The part joins the left upright of a delivery robot's tray tower to a flat chassis plate.

Datum: the plate's top, at the upright's outer flank, on the upright's centre line. All in mm.

- Upright: M6 threads in the flank, 18 ahead of and behind the centre, at heights 24 and 88.
- Plate: M6 screws 25 outboard of the flank, 15 ahead of the centre and 70 and 175 behind it. The last one reaches through to a chassis post.
- Loaded trays tip the upright backward with 40 Nm. A push from the side lifts the foot with 170 N at the flank. Sills add shocks.
- More than 30 behind the centre, a deck 40 above the plate is the ceiling.
- Indoors, with occasional damp; 200 a year.

The upright tips backward, so the foot has to be long behind it and low under the deck. It is an angle of 4 mm steel, laser cut and bent once. The standing web lies against the flank, in the plane of the tipping load, where it is stiffest.

The web is 110 mm high beside the upright, to reach both rows of screws. It steps down to 39 mm under the deck, with an 8 mm radius in the corner. The outer plate screws are 190 mm apart and share the load at 40 / 0.19 = 211 N. At the step this bends the web with 211 × 0.148 = 31 Nm. The web alone has 4 × 39² / 6 = 1,014 mm³, so it sees 31 MPa; the rest of S235's strength is for shocks.

The flange is 48 mm wide. Zinc plating keeps off rust.

The part in OpenSCAD (millimetres):

```openscad
// Left foot. The origin lies on the plate's top at the upright's flank, 125 behind the upright's centre line; X points outboard, Y to the rear.

$fn = 96;

FAR = 1500;
CLEAR_6 = 6.6;
SKIN = 3;
SPINE_Y = -92;
DECK_Z = 278;
TOP_Z = 232;
TOP_T = 6;
PLATE_TOP = TOP_Z + TOP_T;
GUIDE_X = 135;  // the chassis post under the rearmost plate screw
GUIDE_Y = 50;
PROFILE = 30;
UPRIGHT_X = 95;
UPRIGHT_Y = SPINE_Y - SKIN - PROFILE;
UPRIGHT_FRONT = UPRIGHT_Y - PROFILE;
UPRIGHT_SIDE = UPRIGHT_X + PROFILE / 2;
BOLT_PITCH = 36;
BOLTS_Y = [UPRIGHT_Y - BOLT_PITCH / 2, UPRIGHT_Y + BOLT_PITCH / 2];
FOOT_T = 4;
FOOT_W = 48;
FOOT_END = 65;
FOOT_LOW = DECK_Z - PLATE_TOP - 1;
FOOT_HIGH = 110;
FOOT_BOLTS_Z = [262, 326];
FOOT_SCREWS_Y = [-140, -55];

front = UPRIGHT_FRONT;
heel = SPINE_Y - 2 * SKIN;
corner_r = 5;
low_r = 8;
over = 10;  // carries the outlines past the corners that stay sharp
eps = 0.01;

// Holes along z, reaching depth to both sides of the origin.
module drill(spots, d, depth = FAR) {
    for (spot = spots)
        translate(spot)
            cylinder(d = d, h = 2 * depth, center = true);
}

// A rectangle with only the corner at the origin rounded.
module bend(w, h, r) {
    hull() {
        translate([r, r]) circle(r);
        translate([r, 0]) square([w - r, h]);
        translate([0, r]) square([w, h - r]);
    }
}

// The section of an angle of thickness t, bent with an inner radius t.
module folded(w, h, t) {
    difference() {
        bend(w, h, 2 * t);
        translate([t, t]) bend(w, h, t);
    }
}

// The foot from the side, y to the right and z up.
module side_outline() {
    offset(r = -low_r) offset(delta = low_r)
        offset(r = corner_r) offset(delta = -corner_r)
            union() {
                translate([front, -over])
                    square([heel - front, FOOT_HIGH + over]);
                translate([front, -over])  // low under the deck
                    square([FOOT_END - front + over, FOOT_LOW + over]);
            }
}

// The foot from above.
module plan_outline() {
    offset(r = corner_r) offset(delta = -corner_r)
        translate([-over, front])
            square([FOOT_W + over, FOOT_END - front]);
}

module foot() {
    difference() {
        intersection() {
            translate([0, FOOT_END, 0])
                rotate([90, 0, 0])
                    linear_extrude(FOOT_END - front)
                        folded(FOOT_W, FOOT_HIGH, FOOT_T);
            translate([-eps, 0, 0])
                rotate([90, 0, 90])
                    linear_extrude(FOOT_W + 2 * eps)
                        side_outline();
            translate([0, 0, -eps])
                linear_extrude(FOOT_HIGH + 2 * eps)
                    plan_outline();
        }
        drill([for (y = concat([GUIDE_Y], FOOT_SCREWS_Y)) [GUIDE_X - UPRIGHT_SIDE, y, 0]], CLEAR_6);
        rotate([90, 0, 90])
            drill([for (y = BOLTS_Y, z = FOOT_BOLTS_Z) [y, z - PLATE_TOP, 0]], CLEAR_6);
    }
}

foot();
```
